- Bearing housing at each end of a welding positioner's tilting beam, welded into the beam's plates.
- Datum: the hub's outer face, square to the tilt axis.
- A bronze bush, 90.07 mm outside and 44 mm long, enters at the datum; its flange lies on the face. Radial load: 31 kN.
- At one end a ball bearing, 72 mm outside and 30.2 mm wide, lies from 65.8 to 96 mm inward. It is held both ways against 6.4 kN, with a 1 mm shim on its outer side.
- The worm that this bearing carries is 59.3 mm over its thread and must enter from the datum side.
- At the other end a gear sector with a 110 mm bore is centred on the outside, 33 to 71 mm from the datum.
- A turning wheel comes within 130 mm of the datum.
- 120 a year.

One shape can serve both ends, because the inner bearing seat does no harm where it stays empty. That makes a single turned part in S355, strong and easy to weld.

The outside is 109.94 mm over the full 104 mm: a straight cylinder that slips through the plates and centres the sector. Inside, the bore steps down from the datum. First comes 90 mm for 50 mm of depth, for the bush, with a 10 mm wall round it. Then 72 mm for the ball bearing, down to a shoulder at 96 mm. The last 8 mm are bored 62 mm, so the worm's thread passes and the bearing still has a ledge to push on.

A groove of 75 mm diameter, 2.65 mm wide, takes a circlip outside the shim. All seats open toward the datum, so after welding they can be finished from that side in line with the opposite hub.

CAD program (FreeCAD, mm):

```python
"""Hub."""

import FreeCAD as App
import Part
from FreeCAD import Vector

PLATE_1_2 = 12.7
END_PLAY = 0.3
SHIM_T = 1
TRUNNION_SHIM = (80, 100, 2)
THRUST_BEARING = (30, 72, 30.2)
CHASSIS_X = 405
INNER_X = CHASSIS_X - PLATE_1_2
BUSH_FLANGE, HUB_D, HUB_BORE = 4, 110, 90
HUB_PILOT = HUB_D - 0.06
HUB_X = INNER_X - TRUNNION_SHIM[2] - END_PLAY - BUSH_FLANGE
THRUST_X = 290
THRUST_END_X = THRUST_X + THRUST_BEARING[2]
# start, outside and inside, each step as (diameter, end z)
HUB = (-104, [(HUB_PILOT, 0)], [(62, THRUST_X - HUB_X), (THRUST_BEARING[1], -50), (HUB_BORE, 0)])
# diameter, z, width
HUB_GROOVE = (75, THRUST_END_X + SHIM_T - 0.15 - HUB_X, 2.65)


def half_section(start, outside, inside, edge=0.8):
    """The corners of a turned piece's half section, in the XZ plane, with every outside corner chamfered."""
    def steps(rows):
        starts = [start] + [z for _, z in rows[:-1]]
        return [Vector(d / 2, 0, z) for (d, end), begin in zip(rows, starts) for z in (begin, end)]

    sharp = steps(outside) + steps(inside)[::-1]
    points = []
    for before, corner, after in zip(sharp[-1:] + sharp, sharp, sharp[1:] + sharp[:1]):
        come, go = corner - before, after - corner
        if come.cross(go).y < 0:
            size = min(edge, come.Length / 3, go.Length / 3)
            come.normalize()
            go.normalize()
            points += [corner - come * size, corner + go * size]
        else:
            points.append(corner)
    return points


def cut_groove(shape, groove):
    d, z, width = groove
    return shape.cut(Part.makeCylinder(d / 2, width, Vector(0, 0, z)))


points = half_section(*HUB)
section = Part.Face(Part.makePolygon(points + points[:1]))
hub = section.revolve(Vector(0, 0, 0), Vector(0, 0, 1), 360)
hub = cut_groove(hub, HUB_GROOVE)

result = hub
Part.show(result)
```
